We need a removable cover for the open back of a robot joint, 1,000 a year. Take the seam plane and the barrel's axis as datum. The barrel is Ø160, and a port of Ø159.4 leaves sideways with its axis in the seam plane. The port's collar starts 60 mm from the barrel's axis and leans back 8°, with an R10 corner at the seam. Six M4 threads, 8 mm deep, in lugs level with the seam, lie 72 mm from the axis at ±48°, ±100° and ±152° from the port. Inside, cables arch to 70 mm above the seam near the axis. A rubber seal needs a gap of 1.5 mm on the seam and 1.8 mm on the collar, held whatever the screws' torque. Customers knock these arms about, so the cover must take blows, have no proud screw heads, and come off with a hex key.

A tough shell with built-in screw seats, at 1,000 a year, suits injection moulding. PC-ABS takes knocks and paint.

The outside is a dome that runs out into the port's round. Its centre lies 5.5 mm below the seam, which leaves about 71 mm of height inside, just over the cables. The wall is 3 mm.

Each screw sits in a Ø8 well with a 2 mm floor, so its Ø7 head is sunk. Round the well is a boss, tied to the shell by a rib. Boss walls are 1.8 mm, 60 % of the shell, to limit sink marks; walls and ribs have 0.6° of draft. The boss walls keep that thickness, but the draft thickens the two long ribs at ±48° by 1 mm on their way to the dome. From 1.8 mm at the seam end they would reach 2.8 mm, 93 % of the shell, and sink marks would show there. So the ribs are 0.8 mm at the seam end, which gives 1.8 mm at the dome. R1 at their roots spreads the load of a blow.

Under each well a Ø7 stop reaches down to the lug and sets the seal's gap. A plastic stop wouldn't hold that gap whatever the torque: its 22.6 mm² would yield at about 1.3 kN, and an M4 screw pulls that hard at about 1 N·m, a third of its usual 3 N·m. So each stop is a sleeve of free-cutting steel, Ø7 outside, Ø4.5 inside and 3.5 mm long, moulded in flush with the well's floor, and the screw clamps metal on metal. At 3 N·m it pulls with about 3.8 kN, which puts 170 MPa on the sleeve, under half of what this steel yields at. The screw's head is no wider than the sleeve, so a diamond knurl on the sleeve holds the shell down. The program draws sleeves and shell as one solid. The wells' mouths are blunted by R0.3.

CAD program (CadQuery, mm):

```python
"""Large cover."""

import math
import cadquery as cq

CLEARANCE = {2.5: 2.9, 3: 3.4, 4: 4.5, 5: 5.5, 6: 6.6, 8: 9}
CAP_HEAD = {2.5: 4.5, 3: 5.5, 4: 7, 5: 8.5, 6: 10, 8: 13}


def polar(r, angle):
    return r * math.cos(math.radians(angle)), r * math.sin(math.radians(angle))


def both_sides(*spots):
    return tuple((x, side * y) for x, y in spots for side in (1, -1))


def tan(angle):
    return math.tan(math.radians(angle))


PORT_STEP = 0.3  # the port is so much slimmer than the barrel that it blends into
GASKET_GAP = 1.5, 1.8  # room for the seal: on the seam and on the collar
WELL_FLOOR = 2
MOULD_DRAFT = 0.6
RIB = 0.8  # thickness at the seam end; the draft makes it 1.8 where a long rib meets the dome

radius = 80
wall = 3
sink = 5.5  # of the dome's centre under the seam
end = 60  # where the seam meets the port's collar
slant = 8
corner = 10  # radius between seam and collar, round which the arm's load flows
spots = both_sides(polar(72, 152), polar(72, 100), polar(72, 48))
screw = 4
root = 1  # radius where a long rib, its boss and the dome meet
mouth = 0.3  # radius that blunts the edge where a well leaves the dome at a flat angle

stop = CLEARANCE[screw] + 2.5
well_radius = CAP_HEAD[screw] / 2 + 0.5


def seam_space(lift, back):
    """All that lies above the seam and short of the slanted collar, with the round corner between them."""
    far, edge = 2 * radius, end - back
    return (
        cq.Workplane("XZ")
        .polyline([(-far, lift), (edge + lift * tan(slant), lift), (edge + far * tan(slant), far), (-far, far)])
        .close()
        .extrude(far, both=True)
        .edges("|Y").edges("<Z").edges(">X")
        .fillet(corner - (lift + back) / 2)
    )


def capsule(inset=0):
    """A dome that runs out into the port; its axis rises to meet the port's at the collar."""
    r = radius - PORT_STEP - inset
    run = 1.5 * radius
    rise = math.degrees(math.atan2(sink, end + radius * tan(slant)))
    return (
        cq.Workplane("XZ")
        .moveTo(-r, 0)
        .threePointArc(polar(r, 225), (0, -r))
        .lineTo(run, -r)
        .lineTo(run, 0)
        .close()
        .revolve(360, (0, 0, 0), (1, 0, 0))
        .rotate((0, 0, 0), (0, 1, 0), -rise)
        .translate((0, 0, -sink))
    )


def cover_bosses():
    """A tube round each screw well, tied to the wall by a rib"""
    r = well_radius + 0.6 * wall
    spread = radius * tan(MOULD_DRAFT)
    bosses = cq.Workplane("XY")
    for x, y in spots:
        bosses = bosses.union(cq.Workplane(obj=cq.Solid.makeCone(r, r + spread, radius, cq.Vector(x, y, -1))))
    for x, y in spots:
        out, direction = (math.hypot(x, y), (x, y, 0)) if x < 0 else (abs(y), (0, y, 0))
        length = radius - out
        rib = (
            cq.Workplane(cq.Plane(origin=(x, y, -1), xDir=direction, normal=(0, 0, 1)))
            .moveTo(length / 2, 0)
            .rect(length, RIB)
            .workplane(offset=radius)
            .moveTo(length / 2, 0)
            .rect(length + 2 * spread, RIB + 2 * spread)
            .loft()
        )
        bosses = bosses.union(rib)
    return bosses


def cover_well():
    height, r, hole, floor = radius, well_radius, CLEARANCE[screw] / 2, GASKET_GAP[0] + WELL_FLOOR
    return (
        cq.Workplane("XZ")
        .polyline([(0, -2), (hole, -2), (hole, floor), (r, floor), (r + height * tan(MOULD_DRAFT), floor + height), (0, floor + height)])
        .close()
        .revolve(360, (0, 0, 0), (0, 1, 0))
    )


def cover_skin():
    skin = capsule().intersect(seam_space(*GASKET_GAP))
    well = cover_well()
    for x, y in spots:
        skin = skin.cut(well.translate((x, y, 0)))
    # the wells' mouths lie higher than the round corner
    return skin.edges().filter(lambda e: e.geomType() == "BSPLINE" and e.Center().z > corner).fillet(mouth)


def cover_room():
    above = cq.Workplane("XY").box(6 * radius, 6 * radius, 3 * radius, centered=(True, True, False))
    room = capsule(wall).intersect(above).cut(cover_bosses())
    # lines and circles are only seams, the dome's smooth joint and the far end
    return (
        room.edges()
        .filter(lambda e: e.Center().z > GASKET_GAP[0] and e.geomType() not in ("LINE", "CIRCLE"))
        .fillet(root)
    )


# stops that the screws draw onto the lugs: steel sleeves, moulded in and drawn as one with the shell
stops = (
    cq.Workplane("XY")
    .pushPoints(spots)
    .circle(stop / 2)
    .circle(CLEARANCE[screw] / 2)
    .extrude(GASKET_GAP[0] + WELL_FLOOR / 2)
)

result = cover_skin().cut(cover_room()).union(stops)
```
